- Tilting hand of a robot wrist; it holds the last reducer and an oil-filled bevel pair.
- Datum: where tilt axis y and tool axis x cross.
- Left: tilt reducer's output, face y 68, rim 118 mm, ten M10 on 74 mm, 10 mm dowel on 100 mm.
- Right: trunnion, face y -73, spigot 96 x 10 mm, six M6 on 110 mm.
- Front: tool reducer, flange 150 mm seated at x 128, body 120 mm, twelve M6 on 136 mm. Its shaft bearing, 72 x 19 mm, starts at x 79.
- Bevel pair: gears 63.5 mm across, one on x toward the front, one on y toward the right, their backs 46 mm from the datum.
- Cap: face x 166, six M5 on 163 mm.
- Fork cheeks at y ±78. At ±121° its pads meet the hand at x 150, 88 mm from the tool axis.
- Setting zero: a notched pin, 10 mm shank, at x 122 on the right, its head seated at y -85.
- Peak tilt moment: 1,750 N m.
- 300 a year.

Two crossing chambers with seats on three sides suit a cored casting. A356 keeps weight off the wrist, and sand moulds suit 300 a year.

The side faces lie at y ±73, which leaves 5 mm to each cheek. On the left a 5 mm recess centres the reducer's rim. Behind it 19 mm of wall remain under the ten M10 screws, which go in from inside. At 1,750 N m each must hold 4.7 kN by friction. The dowel has a radial slot, so it doesn't fight the rim.

The nose is 176 mm across, as the fork's pads require. Its bores for reducer flange, reducer body and shaft bearing are cut from the front in one direction, which keeps them in line.

A filler and a drain, M16 x 1.5, sit on bosses at ±140° from the nose. The right end of the oil chamber slopes inward to y -50 at its rim, which leaves 4.2 mm of wall to the drilled holes for the trunnion's six M6 screws. With the rim at y -54 only 0.9 mm would remain, and a core that shifts by 1 mm would open the holes and let oil creep out along the screws. A reamed hole on the right side of the nose takes a reference pin for setting zero.

The part in build123d (millimetres):

```python
"""Swing housing."""

from collections import namedtuple
from math import cos, radians, sin
from build123d import *

STOCK = 3  # left on a casting where it is machined
LEAD_IN = 0.8
TIGHT = 0.02
PITCH = {3: 0.5, 4: 0.7, 5: 0.8, 6: 1, 8: 1.25, 10: 1.5, 12: 1.75, 16: 2, 20: 2.5, 24: 3}
CLEAR = {3: 3.4, 4: 4.5, 5: 5.5, 6: 6.6, 8: 9, 10: 11, 12: 13.5, 16: 17.5, 20: 22, 24: 25}
FINE = 1.5  # pitch of the oil plugs
SPOT_FACE = (26, STOCK)  # on a casting, under an oil plug's ring (DIN 3852)
SLOT_PLAY = 3  # a dowel's slot is this much longer than wide
UP = (Align.CENTER, Align.CENTER, Align.MIN)
Holes = namedtuple("Holes", "plane points d depth kind sink fine", defaults=("drill", None, None))  # kind: drill, ream or tap, blind or through, or slot along X; sink: counterbore (d, depth); fine: pitch
Seat = namedtuple("Seat", "plane d depth")  # a round recess with a lead-in
Land = namedtuple("Land", "plane d bore", defaults=(0,))  # a faced ring


def at_x(x, way=1, y=0, z=0):
    return Plane((x, y, z), (0, 1, 0), (way, 0, 0))


def at_y(y, way=1, x=0, z=0):
    return Plane((x, y, z), (1, 0, 0), (0, way, 0))


def at_z(z, way=1, x=0, y=0):
    return Plane((x, y, z), (1, 0, 0), (0, 0, way))


def polar(r, angle):
    return r * cos(radians(angle)), r * sin(radians(angle))


def bolt_circle(d, count, start=0):
    return [polar(d / 2, start + 360 * k / count) for k in range(count)]


CENTRE = [(0, 0)]
Reducer = namedtuple("Reducer", "flange_d body_d out_d back flange nose out case_bolts out_bolts dowels bore")
A5_GEAR = Reducer(170, 138, 118, 20, 20, 42, 52, (154, 8, 8), (74, 10, 10), (100, 1, 10), 36)
A6_GEAR = Reducer(150, 120, 100, 18, 18, 38, 46, (136, 12, 6), (60, 8, 10), (84, 1, 8), 36)
DOWEL_L = {8: 20, 10: 24, 12: 30}  # ISO 2338


def case_points(gear):
    return bolt_circle(*gear.case_bolts[:2], 180 / gear.case_bolts[1])


def out_points(gear):
    return bolt_circle(*gear.out_bolts[:2], 180 / gear.out_bolts[1])


def output_dowel(gear):
    circle, count, d = gear.dowels
    return Holes(at_z(gear.out), bolt_circle(circle, count), d, DOWEL_L[d] / 2 + 1)


def dowel_slot(gear, plane):
    """The output's rim centres the housing, so its dowel enters a radial slot and only clocks it."""
    return output_dowel(gear)._replace(plane=plane, kind="slot")


REFERENCE_SHANK, REFERENCE_HEAD = (10, 9), (16, 6)


def reference_hole(plane):
    """The notch of the pin in this hole runs along the plane's X."""
    return Holes(plane, CENTRE, REFERENCE_SHANK[0], STOCK + REFERENCE_SHANK[1] + 1, "ream", (REFERENCE_HEAD[0] + 2, STOCK))


def oil_tap(plane, depth, points=CENTRE, kind="tap through"):
    return Holes(plane, points, 16, depth, kind, SPOT_FACE, FINE)


INPUT_BEARING = (20, 72, 19)
A5_GEAR_Y = 120
A5_OUT_Y = A5_GEAR_Y - A5_GEAR.out
A5_GAUGE_R = 122
SWING_HALF, SWING_R, NOSE_D, NOSE_X = 73, 76, 176, 166
A6_GEAR_X, INPUT_BEARING_X = 128, 79
A5_REFERENCE = reference_hole(at_y(-NOSE_D / 2, -1, x=A5_GAUGE_R))
SWING_LEFT_LAND, SWING_RIGHT_LAND = Land(at_y(SWING_HALF), 156, 40), Land(at_y(-SWING_HALF, -1), 156, 88)
SWING_SEAT = Seat(SWING_LEFT_LAND.plane, A5_GEAR.out_d, SWING_HALF - A5_OUT_Y)
A5_OUT_HOLES = Holes(at_y(47, -1), out_points(A5_GEAR), CLEAR[10], A5_OUT_Y - 47, sink=(21, 2))
A5_DOWEL = dowel_slot(A5_GEAR, at_y(A5_OUT_Y))
SWING_OIL_TAPS = [oil_tap(Plane(Rot(0, angle, 0) * at_x(SWING_R + 2).location), 25) for angle in (140, -140)]  # filler and drain
TRUNNION_SEAT = Seat(SWING_RIGHT_LAND.plane, 96, 20)
TRUNNION_TAPS = Holes(SWING_RIGHT_LAND.plane, bolt_circle(110, 6), 6, 15, "tap")
NOSE_LAND = Land(at_x(NOSE_X), NOSE_D + 4, 140)
NOSE_SEATS = [Seat(NOSE_LAND.plane, A6_GEAR.flange_d + 1, NOSE_X - A6_GEAR_X), Seat(at_x(A6_GEAR_X), A6_GEAR.body_d, 20), Seat(at_x(102), INPUT_BEARING[1] - TIGHT, 102 - INPUT_BEARING_X)]
A6_CASE_TAPS = Holes(at_x(A6_GEAR_X), case_points(A6_GEAR), 6, 14, "tap")
NOSE_TAPS = Holes(NOSE_LAND.plane, bolt_circle(163, 6, 30), 5, 13, "tap")


def listed(features):
    return features if isinstance(features, list) else [features]


def spots(holes, lift=0):
    """Where the holes of one or several patterns lie, lifted along their axis."""
    return [h.plane.location * Pos(x, y, lift) for h in listed(holes) for x, y in h.points]


def outline(points):
    """A polygon; a third number rounds that corner."""
    area = sum(a[0] * b[1] - a[1] * b[0] for a, b in zip(points, [*points[1:], points[0]]))
    with BuildSketch() as sketch:
        Polygon(*[p[:2] for p in (points if area > 0 else points[::-1])], align=None)
        for x, y, radius in (p for p in points if len(p) > 2):
            fillet(sketch.vertices().sort_by_distance((x, y, 0))[0], radius)
    return sketch.sketch


def spin(profile, plane=Plane.XY, mode=Mode.ADD):
    """Revolves a half section (radius, height) about a plane's Z."""
    revolve(plane * (Plane.XZ * outline(profile)), Axis(plane.origin, plane.z_dir), mode=mode)


def blend(radius):
    """Fillets the last feature into what it stands on."""
    fillet(edges(Select.NEW), radius)


def rod(plane, d, length, mode=Mode.ADD):
    with Locations(plane):
        Cylinder(d / 2, length, align=UP, mode=mode)


def pilot_hole(holes):
    """Diameter and full depth of the drill that goes ahead of a blind tap or reamer."""
    return (round(holes.d - (holes.fine or PITCH[holes.d]) + 0.01, 1), holes.depth + 2 * PITCH[holes.d]) if "tap" in holes.kind else (holes.d - 0.2 if holes.d < 13 else round(2 * holes.d - 0.8) / 2, holes.depth + 1)


def drill(*patterns):
    for holes in patterns:
        r, rim = holes.d / 2, holes.sink
        profile = [(0, 0), (rim[0] / 2, 0), (rim[0] / 2, -rim[1]), (r, -rim[1])] if rim else [(0, 0), (r, 0)]
        profile += [(r, -holes.depth)]
        if holes.kind in ("tap", "ream"):
            core, deep = pilot_hole(holes)
            profile += [(core / 2, -holes.depth), (core / 2, -deep), (0, -deep - 0.3 * core)]
        else:
            profile += [(0, -holes.depth)]
        with BuildPart(mode=Mode.PRIVATE) as cutter:
            if holes.kind == "slot":
                with BuildSketch():
                    SlotOverall(holes.d + SLOT_PLAY, holes.d)
                extrude(amount=-holes.depth)
            else:
                spin(profile)
        with Locations(*spots(holes)):
            add(cutter.part, mode=Mode.SUBTRACT)


def bore(*seats):
    for plane, d, depth in seats:
        spin([(0, 0), (d / 2 + LEAD_IN, 0), (d / 2, -LEAD_IN), (d / 2, -depth), (0, -depth)], plane, Mode.SUBTRACT)


def face_off(*lands, height=STOCK + 1):
    for land in lands:
        rod(land.plane, land.d, height, Mode.SUBTRACT)


def boss(plane, d, height, foot=None):
    """A drafted boss whose top lies on a plane."""
    spin([(0, -height), ((foot or d + height / 5) / 2, -height), (d / 2, 0), (0, 0)], plane)


def swing_housing_outside():
    with BuildPart() as housing:
        side = SWING_HALF + STOCK
        spin([(0, -side), (SWING_R - 3, -side), (SWING_R, 0), (SWING_R - 3, side), (0, side)], at_y(0))
        spin([(0, 0), (71, 0), (72, 80, 40), (75, 104, 30), (NOSE_D / 2, 134, 15), (NOSE_D / 2, NOSE_X + STOCK), (0, NOSE_X + STOCK)], at_x(0))
        blend(8)
        boss(A5_REFERENCE.plane, 26, 16)
        for tap in SWING_OIL_TAPS:
            boss(tap.plane, 34, 10, 48)
    return housing.part


def swing_housing_room():
    with BuildPart() as room:
        side = SWING_HALF + STOCK
        # The right end slopes inward, clear of the trunnion's tapped holes
        spin([(0, -side), (45, -side), (45, -56), (54, -50), (54, 47, 4), (22, 47), (22, side), (0, side)], at_y(0))
        spin([(0, 30), (33, 30), (33, 102), (57, 102, 8), (57, A6_GEAR_X + STOCK), (72, A6_GEAR_X + STOCK), (72, NOSE_X + STOCK), (0, NOSE_X + STOCK)], at_x(0))
    return room.part


SWING_TAPS = [TRUNNION_TAPS, A6_CASE_TAPS, NOSE_TAPS, *SWING_OIL_TAPS]

with BuildPart() as housing:
    add(swing_housing_outside())
    add(swing_housing_room(), mode=Mode.SUBTRACT)
    face_off(SWING_LEFT_LAND, SWING_RIGHT_LAND, NOSE_LAND)
    bore(SWING_SEAT, TRUNNION_SEAT, *NOSE_SEATS)
    drill(A5_OUT_HOLES, A5_DOWEL, A5_REFERENCE, *SWING_TAPS)

result = housing.part
```
